A magazine full of rulers moves up and down 20 mm between two upright rails. At each side, one of these parts joins the magazine's plate to a rail carriage.

Datum: the plate's top is z = 0; the carriage's mounting face is x = 0, with the part on its inner side; y = 0 is the rail's centre line.
- The plate is 19 mm thick, may be drilled from below, and ends 0.5 mm short of x = 0.
- The carriage has four M5 holes, 36 mm apart in height and 32 mm across, centred at z = 28.4. They are 6 mm deep.
- A fixed bar crosses above, at z = 73 when the magazine is up.
- The full magazine weighs 250 N, and its centre is at most 195 mm to one side of the rails in y. A cylinder carries the weight; the two parts share the tilting moment.

Two per machine, 720 a year, in a dry workshop.

The tilting moment is at most 250 N × 0.195 m = 49 N m, so each part passes about 24 N m from the plate to its carriage.

A plain upright block does this: 16 mm thick, 70 mm wide and 60 mm high, milled from 6061-T6. It leaves 13 mm under the bar above.

The width serves the joint with the plate. Two M6 threads in the bottom edge stand 54 mm apart, so the moment puts about 24 / 0.054 = 440 N on a screw, which is light for M6. They are centred in the 16 mm thickness and tapped 13 mm deep.

Four M5 screws hold the block to the carriage. Their heads are sunk 5 mm, which leaves 11 mm under them, so a 16 mm screw enters the carriage by 5 mm and does not bottom. The M6 threads lie outside these counterbores, with 3 mm of metal between.

The model, in CadQuery:

```python
"""Feeder shoe."""

import math
import cadquery as cq

PLATE_19 = 19.05
PITCH = {4: 0.7, 5: 0.8, 6: 1, 8: 1.25, 10: 1.5, 12: 1.75, 16: 2}  # metric coarse
CLEARANCE = {4: 4.5, 5: 5.5, 6: 6.6, 8: 9, 10: 11, 12: 13.5, 16: 17.5}  # ISO 273, medium
COUNTERBORE = {4: 7.5, 5: 9.5, 6: 11, 8: 14.5, 10: 17.5}
BLOCK_HOLES = (36, 32)
DECK_Z = 740
GANTRY_W = 70
FEEDER_BASE = (432, 90, 20)
GANTRY_Z = DECK_Z + FEEDER_BASE[2]
FEED_BLOCK_Z = 900
FEED_DROP = 20
SHOE_T, SHOE_H = 16, 60
FEED_CYLINDER_L = 59.5
FEED_ROD_OUT = 7
FEED_SHIMS = 6  # they set the lowered magazine over the jigs
MAGAZINE_Z = GANTRY_Z + FEED_CYLINDER_L + FEED_ROD_OUT + FEED_DROP + FEED_SHIMS
MAGAZINE_TOP = MAGAZINE_Z + PLATE_19

shoe = cq.Workplane("XY", origin=(-SHOE_T, 0, 0)).box(SHOE_T, GANTRY_W, SHOE_H, centered=(False, True, False))

# Clearance holes and counterbores for the M5x16 feed block screws. Each goes 5 into its block.
shoe = (
    shoe.copyWorkplane(cq.Workplane("ZY", origin=(-SHOE_T, 0, FEED_BLOCK_Z - MAGAZINE_TOP)))
    .rarray(*BLOCK_HOLES, 2, 2)
    .cboreHole(CLEARANCE[5], COUNTERBORE[5], SHOE_T - 11)
)

# Tapped holes for the M6x30 shoe screws: the thread at its major diameter, and the drill two pitches deeper.
size, length = 6, 30
thread = math.ceil(length - PLATE_19 + 1.5 * PITCH[size])
points = [(-SHOE_T / 2, side * 27) for side in (-1, 1)]
shoe = (
    shoe.copyWorkplane(cq.Workplane("XY"))
    .pushPoints(points)
    .circle(size / 2)
    .cutBlind(thread)
    .pushPoints(points)
    .circle((size - PITCH[size]) / 2)
    .cutBlind(thread + 2 * PITCH[size])
)

result = shoe
```
